The user of an inversion table lies on this pad, which is glued to a 15 mm board and covered with 1 mm vinyl stretched over it and fixed behind. Measured from the pivot line, positive towards the feet, the board's outline has half widths of 120 mm at +410, 183 at +365, 218 at +115 and −80, 163 at −655 and 60 at −710, with corner radii of 50, 120, 900, 900, 120 and 50 mm in that order. It supports a 136 kg user whose arms sweep past its edges, indoors, and 20,000 are needed a year.

The pad must spread a person's weight over a hard board without letting the body sink so far that the balance shifts. The outline covers about 0.43 m², so 1335 N averages only 3.1 kPa, and a few times that under shoulders and hips. I choose 25 mm of foam.

It follows the board's outline exactly, which leaves no step for the vinyl to bridge. The top edge is rounded all the way round at 24 mm, nearly the full thickness. Arms that come over the front then meet soft foam, and the cover can be pulled round that edge without a sharp fold. The rounding does not soften the board's own 15 mm side, which lies flush with the foam: an arm that brushes past it meets plywood under 1 mm of vinyl. The board's back edge therefore needs a 3 mm round before it is covered.

At 20,000 a year I mould the foam to shape. Cutting from sheet would leave the rounding as a separate trimming job on each pad. The back is flat for the glue, and the round corners release easily from the mould.

The part in CadQuery (millimetres):

```python
"""Foam."""

import cadquery as cq

PAD_OUTLINE = [(410, 120, 50), (365, 183, 120), (115, 218, 900), (-80, 218, 900), (-655, 163, 120), (-710, 60, 50)]  # x, half width, corner
BOARD_T = 15
FOAM_T = 25
PAD_EDGE = 24


def rounded_polygon(corners):
    """A sketch from (x, y, radius) corners."""
    points = [(x, y) for x, y, _ in corners]
    outline = cq.Sketch().polygon(points + points[:1])
    for x, y, r in corners:
        if r:
            outline.reset().vertices(cq.selectors.NearestToPointSelector((x, y, 0))).fillet(r)
    return outline.reset()


def pad_sketch():
    return rounded_polygon(PAD_OUTLINE + [(x, -y, r) for x, y, r in PAD_OUTLINE[::-1]])


pad = (
    cq.Workplane("XY", origin=(0, 0, BOARD_T))
    .placeSketch(pad_sketch())
    .extrude(FOAM_T)
    .faces(">Z")
    .edges()
    .fillet(PAD_EDGE)
)

result = pad
```
